Please draw the nut that holds the inner ring of the robot's shoulder bearing. Zero is the ring's outer face, plus away from the bearing.

The sleeve inside the bearing has an M70 × 0.75 thread that ends at 5.5 mm; beyond it, the sleeve goes on at 69 mm across. The inner ring is 70 mm in the bore and 78 outside; the outer ring beside it stands still and mustn't be touched. A 75 × 83 × 4 mm shaft seal surrounds the nut from 1 to 5 mm, and its lip needs a surface to run on at about 3.6 mm. The seal is already in place when the nut goes on.

The arm tilts the bearing with up to 90 N m and turns at 18 degrees a second. Rain and grit reach the nut's outer face. 40 a year.

This nut does two jobs: it clamps the ring and gives the seal its running surface. The second one picks the material. A lip with grit under it would soon groove bare aluminium, and plain steel would rust there. Stainless 303 resists rust and cuts a clean fine thread. It is soft, about 200 HB where seal makers ask for at least 45 HRC, so grit will groove it too, but slowly: at 18 degrees a second the lip rubs at only 12 mm/s. If a fingernail catches in the track when the seal is changed, the nut is changed too. The nut is turned from hollow bar.

The outside is 75 mm, the seal's size, and also stays inside the ring's 78 mm. The wall is 2.5 mm. At 5.5 mm long, the nut uses the sleeve's whole thread and covers the seal's full width.

There is no room for a hexagon, so a pin spanner turns it by six slots, 4 mm wide. They are only 1.2 mm deep and start at 4.3 mm, beyond the lip's track. The inner edge has a 0.5 mm chamfer, which opens the lip as the nut is screwed in. Thread lock secures the thread and seals it.

The part in CadQuery (millimetres):

```python
"""Shoulder nut."""

import cadquery as cq

ROLLER = (70, 86)
LONG = 5.5
SLOTS = 6
SLOT = 4
SLOT_DEEP = 1.2
LEAD = 0.5


def nut_threads(roller):
    """The threads of the ring nuts on a bearing's inner and outer ring."""
    return roller[0], roller[1] + 2


def joint_seal(roller):
    """Land and outside of the lip seal that covers a bearing."""
    return roller[0] + 5, roller[1] - 3


def spanner_slots(d, top):
    return (
        cq.Workplane("XY", origin=(0, 0, top - SLOT_DEEP))
        .polarArray(d / 2, 0, 360, SLOTS)
        .rect(10, SLOT)
        .extrude(SLOT_DEEP)
    )


def shaft_nut(roller, long):
    """Clamps a bearing's inner ring at z = 0, and is set with thread lock, which seals it"""
    bore, land = nut_threads(roller)[0], joint_seal(roller)[0]
    return (
        cq.Workplane("XZ")
        .polyline([
            (bore / 2, 0),
            (land / 2 - LEAD, 0),
            (land / 2, LEAD),
            (land / 2, long - 0.3),
            (land / 2 - 0.3, long),
            (bore / 2, long),
        ])
        .close()
        .revolve(360, (0, 0, 0), (0, 1, 0))
        .cut(spanner_slots(land, long))
    )


result = shaft_nut(ROLLER, LONG)
```
